An operator shuts and opens a punch clamp with this piece, swinging it 90 degrees on an 8 mm pin with at most 100 N at 85 mm. Measured from the pin's axis, a spring-loaded pad with a 9 mm face rests 8.73 mm inward; shut, it must be pressed in by 0.45 mm, taking its force from 3 to 3.8 kN, and the clamp must stay shut by itself, while open, the pad must be left at least 0.4 mm clear. The piece works in a window 12.4 mm wide and 42 mm long overall, with full round ends, centred on the pin, in a plate whose outer face is 8 mm outward and stops the swing at both ends. A vinyl grip for 12 x 10 mm bar goes on its arm, nothing may reach beyond 125 mm, and 3,000 are made a year for greased running.

A round cam of 8 mm radius, 1.2 mm off the pin, does the pressing. Shut, it reaches 8 + 1.18 = 9.18 mm, which is 0.45 mm past the resting pad. Open, it reaches 8.21 mm and leaves 0.5 mm.

The swing ends 10 degrees past the cam's peak. The pad then turns the lever further shut with 3.8 kN x 0.21 mm = 0.8 N m, and friction adds to that. The hardest point comes about 40 degrees before the peak: 3.3 kN x (0.77 + 0.1 x 12.9 mm) = 6.8 N m, about 80 N at 85 mm when greased.

A flat beside the neck lands on the plate when shut, and the heel lands on it when open, on both sides of the window's round end, so no stop pins are needed. The arm is 12 x 10 mm to suit the grip and ends at 101 mm.

The whole shape is one outline, milled from 42CrMo4 flat bar with 6.5 mm inside radii. It is hardened through for the cam's line contact, and the eye is ground to 8.05 mm.

The model, in CadQuery:

```python
"""Lever."""

from math import acos, atan2, cos, hypot, radians, sin
import cadquery as cq

FRONT_OUT = 38.5
PIN_Z = 30.5
EYE_D = 8.05
CAM_R = 8
THROW = 1.2
PAST_CENTRE = 10
LEVER_W, LEVER_T, LEVER_OUT, LEVER_L = 12, 10, 20.5, 101
NECK_Y, STOP_Y, HEEL_Z, LEVER_R = 12, 27, 12, 6.5  # the flats that stop the lever on the plate, shut and open
CAM_CENTRE = (-THROW * sin(radians(PAST_CENTRE)), -THROW * cos(radians(PAST_CENTRE)))


def on_cam(point, side):
    """Where a line from a point of the lever's outline runs into the cam."""
    y, z = point[0] - CAM_CENTRE[0], point[1] - CAM_CENTRE[1]
    angle = atan2(z, y) + side * acos(CAM_R / hypot(y, z))
    return (CAM_CENTRE[0] + CAM_R * cos(angle), CAM_CENTRE[1] + CAM_R * sin(angle))


def lever_outline():
    """Drawn shut, from the pin's axis: x along the arm, y outward. The heel's face lies on the plate when the lever is open."""
    return (
        cq.Workplane("XY")
        .moveTo(*on_cam(heel, 1))
        .threePointArc((CAM_CENTRE[0], CAM_CENTRE[1] - CAM_R), on_cam(neck, -1))
        .lineTo(*neck)
        .lineTo(STOP_Y, stop)
        .lineTo(*bend)
        .lineTo(LEVER_L, back)
        .lineTo(LEVER_L, LEVER_OUT)
        .lineTo(stop, LEVER_OUT)
        .lineTo(*heel)
        .close()
    )


def at_bend(edge):
    centre = edge.Center()
    return any(hypot(centre.x - x, centre.y - y) < 0.01 for x, y in (neck, heel, bend))


stop, back = FRONT_OUT - PIN_Z, LEVER_OUT - LEVER_T
neck, heel = (NECK_Y, stop), (stop, HEEL_Z)
bend = (STOP_Y + 2 * (back - stop), back)

lever = (
    lever_outline()
    .moveTo(0, 0)
    .circle(EYE_D / 2)
    .extrude(LEVER_W / 2, both=True)
)
lever = lever.edges("|Z").filter(at_bend).fillet(LEVER_R)
lever = lever.edges("|Z and >X").fillet(1)

result = lever
```
